Under the deck of a filling machine, an air cylinder lifts two cups at once on two guided rods. This part hangs cylinder and guides from the deck. Datum: the deck's underside, midway between the rods; sizes in mm.

- The deck offers M8 threads at (±28, ±85), seats for 10 mm dowels at (0, ±85), and 29 mm openings for the guides.
- The guides are flanged ball bushes at (0, ±56), 28 in diameter, which rise 64 from their flange, through the deck. The 37 square flange is at the lower end, with four M4 screws on a 38 circle.
- The cylinder hangs in the middle. Its 48 square end has M6 threads on a 32.5 square.
- Closing the cups pulls the cylinder down: π/4 × (32² − 12²) × 0.6 = 415 N.
- The pads on the rods enter recesses in the cups with 0.5 to spare all round.
- 40 a year.

Position matters more than strength here. The pads have only 0.5 mm to spare in the cups, so both 28 mm bush seats and both 10 mm dowel holes are finished in one set-up. The dowels then carry that position over to the deck. This calls for milling, and 6061-T6 plate machines well; anodising protects it.

The top must lie flat against the deck, yet the cylinder's four M6 screws go in from above. Their heads are 6 mm high and sit in counterbores 7 mm deep. A thickness of 12 mm leaves 5 mm under them.

That is ample for the load. Taken as a beam between the deck screws, the plate sees 207 × 69 = 14,300 N mm at the cylinder's screws. Less the counterbores, its section there has a modulus of about 1,440 mm³, which gives 10 N/mm².

The bushes enter from below, so their seats have a 0.6 mm lead-in on that side. Their M4 threads go right through. The outline, 80 × 194 mm, just takes in all the screws.

CAD program (CadQuery, mm):

```python
"""Lifter plate. Its lower face is z = 0; its top, z = 12, lies against the deck's underside, the brief's datum."""

import math
import cadquery as cq

CLEARANCE = {3: 3.4, 4: 4.5, 5: 5.5, 6: 6.6, 8: 9, 10: 11, 12: 13.5}
CAP_HEAD = {3: (5.5, 2.5), 4: (7, 3), 5: (8.5, 4), 6: (10, 5), 8: (13, 6), 10: (16, 8), 12: (18, 10)}  # across, key
LEAD_IN = 0.6


def grid(xs, ys):
    return [(x, y) for x in xs for y in ys]


def pair(size):
    return (-size / 2, size / 2)


def circle(d, count, start=0):
    turns = [math.radians(start + 360 * k / count) for k in range(count)]
    return [(d / 2 * math.cos(a), d / 2 * math.sin(a)) for a in turns]


DECK_DOWEL = 10  # the plate is pinned to the deck
LANES = pair(112)
LIFTER_T, LIFTER_SCREWS, LIFTER_DOWELS = 12, grid(pair(56), pair(170)), grid([0], pair(170))
LIFT_BUSH_D, LIFT_BUSH_SCREWS = 28, circle(38, 4, 45)  # LMK16L
LIFT_CYLINDER_SCREWS = grid(pair(32.5), pair(32.5))

result = (
    cq.Workplane("XY")
    .box(80, 194, LIFTER_T, centered=(True, True, False))
    .edges("|Z")
    .fillet(5)
    .faces(">Z")
    .workplane(origin=(0, 0, LIFTER_T))
    .tag("top")
    .pushPoints(LIFTER_SCREWS)
    .hole(CLEARANCE[8])
    .workplaneFromTagged("top")
    .pushPoints(LIFTER_DOWELS)
    .hole(DECK_DOWEL)
    .workplaneFromTagged("top")
    .pushPoints(grid([0], LANES))
    .hole(LIFT_BUSH_D)
    .faces("<Z")
    .edges(cq.selectors.RadiusNthSelector(-1))
    .chamfer(LEAD_IN)
    .workplaneFromTagged("top")
    .pushPoints([(x, y + lane) for lane in LANES for x, y in LIFT_BUSH_SCREWS])
    .hole(4)
    .workplaneFromTagged("top")
    .pushPoints(LIFT_CYLINDER_SCREWS)
    .cboreHole(CLEARANCE[6], math.ceil(CAP_HEAD[6][0] + 1), 7)
)
```
